Over the camera of a sewer float, two lamp panels leave a slot 44 mm wide and 253 long, which this piece closes flush against splashes and knocks. Lengths count from the slot's bow end: two supports with round backs of 92 radius carry it, from 3 to 49 and from 143 to 158, with M4 threads at 39 and 151, 21 degrees to each side of the top, and M5 screws for a small wire bail at 13, 24 degrees to each side. The panels are notched to 47 from the centreline from 0 to 50 and from 140 to 162, and their edges stand 3.4 above the supports' backs, but fall away at both ends of the slot, where the panels are rounded at 10 radius. A hand loop, no lifting point, is screwed on along the top with M4 at 121 and 189; fifteen a year.

The supports are round, so the cover is one strip of 5052-H32 sheet, rolled to 95 mm outside radius. Rolls leave the edges of a sheet flat and can't bend so narrow a strip across its width, so a blank 250 mm wide is rolled first, and the outline is milled from its middle. It then lies on their 92 mm backs without being forced. The 3 mm thickness brings it within half a millimetre of the panels' edges along the slot; at the outer sides of the notches it lies 1.7 mm lower.

The strip is 43 mm wide, which leaves 0.5 mm at each side of the slot. The support screws lie outside that width, at 34 mm from the centreline. I add ears there, 92 mm across: over the first 47 mm of length, where the bail's screws also pass, and over 20 mm at the second support. They end 1 mm short of the notches' outer sides. At the second support 84 mm would do for the screws, but would leave 5 mm open at each side and let splashes in.

At both ends of the slot the cover's corners stand up to 10 mm above the panels' rounded ends, where square ones would catch rags and hands. All outer corners are therefore rounded to 3 mm, and after drilling all edges are broken by 0.5 mm by hand.

The screw holes are drilled after rolling, so that they point at the centre of the curve and aren't stretched in the rolls. The bail's screws only pass through into the support, so the sheet takes none of its bending. The cover is anodised.

CAD program (OpenSCAD, mm):

```openscad
// Hood cover. Rolled; its ears lie in notches of the panels.
//
// x runs aft, and the slot's bow end is at x = -805; z points up from the axis of the curve.

$fn = 96;
COVER_FN = 360;
EPS = 0.01;

SIDES = [-1, 1];
CLEAR_4 = 4.5;
CLEAR_5 = 5.5;
HOOD_X = [-805, -552];
HOOD_LIP_Y = 22;
COVER_R = 95;
COVER_T = 3;
COVER_SCREW_X = [-766, -654];
COVER_SCREW_ANGLE = 21;
EAR_W = 20;
EAR_REACH = 46;
COVER_CORNER = 3;  // all edges are also broken by 0.5 by hand, which isn't drawn
BAIL_X = [-868, -792];
BAIL_ANGLE = 24;
KEEPER_SCREW_X = [-684, -616];

COVER_EARS = [
    [HOOD_X[0], COVER_SCREW_X[0] + EAR_W / 2 - 2],
    [COVER_SCREW_X[1] - EAR_W / 2, COVER_SCREW_X[1] + EAR_W / 2]
];

function edge_angle(half_width) = asin(half_width / COVER_R);

// Places children on the cover's outer face, with z pointing out of it.
module on_cover(x, angle) {
    translate([x, 0, 0])
        rotate([-angle, 0, 0])
            translate([0, 0, COVER_R])
                children();
}

module hole(x, angle, diameter) {
    on_cover(x, angle)
        translate([0, 0, -COVER_T - 1])
            cylinder(d = diameter, h = COVER_T + 2);
}

module sector(half_width) {
    reach = 2 * COVER_R * tan(edge_angle(half_width));
    intersection() {
        difference() {
            circle(COVER_R, $fn = COVER_FN);
            circle(COVER_R - COVER_T, $fn = COVER_FN);
        }
        polygon([[0, 0], [reach, 2 * COVER_R], [-reach, 2 * COVER_R]]);
    }
}

// A curved strip from x[0] to x[1].
module strip(half_width, x) {
    translate([x[0], 0, 0])
        rotate([90, 0, 90])
            linear_extrude(x[1] - x[0])
                sector(half_width);
}

// Cuts the corners at both sides of one end; way is 1 for an aft end, -1 for a bow end.
module round_corners(half_width, x, way) {
    for (s = SIDES)
        mirror([0, s < 0 ? 1 : 0, 0])
            on_cover(x, edge_angle(half_width))
                mirror([way < 0 ? 1 : 0, 0, 0])
                    translate([-COVER_CORNER, -COVER_CORNER, -COVER_T - 1])
                        linear_extrude(COVER_T + 2)
                            difference() {
                                square(COVER_CORNER + EPS);
                                circle(COVER_CORNER);
                            }
}

difference() {
    union() {
        strip(HOOD_LIP_Y - 0.5, HOOD_X);
        for (ear = COVER_EARS)
            strip(EAR_REACH, ear);
    }

    // outer corners
    round_corners(HOOD_LIP_Y - 0.5, HOOD_X[1], 1);
    for (ear = COVER_EARS) {
        round_corners(EAR_REACH, ear[0], -1);
        round_corners(EAR_REACH, ear[1], 1);
    }

    for (x = COVER_SCREW_X, s = SIDES)
        hole(x, s * COVER_SCREW_ANGLE, CLEAR_4);
    for (x = KEEPER_SCREW_X)
        hole(x, 0, CLEAR_4);
    for (s = SIDES)
        hole(BAIL_X[1], s * BAIL_ANGLE, CLEAR_5);
}
```
